- What it does: lets the user see the liquid in a translucent tank through the housing of a misting robot. A lamp lights the liquid from below.
- Housing: ABS, wall 3.5 mm thick. Datum is its outer face.
- Opening: upright, with round ends, 14.2 × 124.2 mm at the inner face and slightly wider outside.
- The outside is wiped down daily, so nothing may stand proud or leave a ledge.
- Behind the wall, 25 mm is free before the tank.
- Load: a thumb pressed on it, 50 N inward.
- It is fitted before the housing goes on, so both faces of the wall can be reached.
- One per robot; 1,000 robots a year.

A flush outside face means that the window must be placed from behind. Its body, 14 × 124 mm, fills the opening and ends level with the housing. A flange of 24 × 134 mm, 1.5 mm thick, lies against the wall's inner face and carries the adhesive out of sight.

A thumb pushes the flange away from the wall, so the bond works in tension. It has about 1,400 mm², and 50 / 1,400 = 0.04 MPa is very little.

A solid block 5 mm thick would sink and distort the view. The back is therefore hollowed, which leaves 2 mm in front and 2 mm at the sides, close to the flange's thickness.

Acrylic is clear and stiff. A dark tint hides the inside of the housing while the lit liquid still shows. Moulding gives the flange, the hollow and the polished face in one shot; the gate sits on the flange's edge, where it is covered. The sides taper 1 degree toward the front, which also helps the window enter.

The model, in CadQuery:

```python
"""Level window."""

import math
import cadquery as cq


def tan(degrees):
    return math.tan(math.radians(degrees))


DRAFT = 1
HOUSING_WALL = 3.5
WINDOW_W = 14
WINDOW_H = 124


def pad(w, h, r, z0, z1, draft=DRAFT):
    """A rounded block of w by h at z0 that narrows toward z1."""
    less = abs(z1 - z0) * tan(draft)
    start = cq.Sketch().rect(w, h).vertices().fillet(r)
    end = cq.Sketch().rect(w - 2 * less, h - 2 * less).vertices().fillet(r - less)
    return (
        cq.Workplane("XY")
        .placeSketch(
            start.moved(cq.Location((0, 0, z0))),
            end.moved(cq.Location((0, 0, z1))),
        )
        .loft(ruled=True)
    )


window = (
    pad(WINDOW_W, WINDOW_H, WINDOW_W / 2 - 0.1, -HOUSING_WALL, 0)
    .union(pad(WINDOW_W + 10, WINDOW_H + 10, WINDOW_W / 2 + 4.9, -HOUSING_WALL, -HOUSING_WALL - 1.5))  # bonding flange
    .cut(pad(WINDOW_W - 4, WINDOW_H - 4, WINDOW_W / 2 - 2.1, -HOUSING_WALL - 1.5, -2))
)

result = window
```
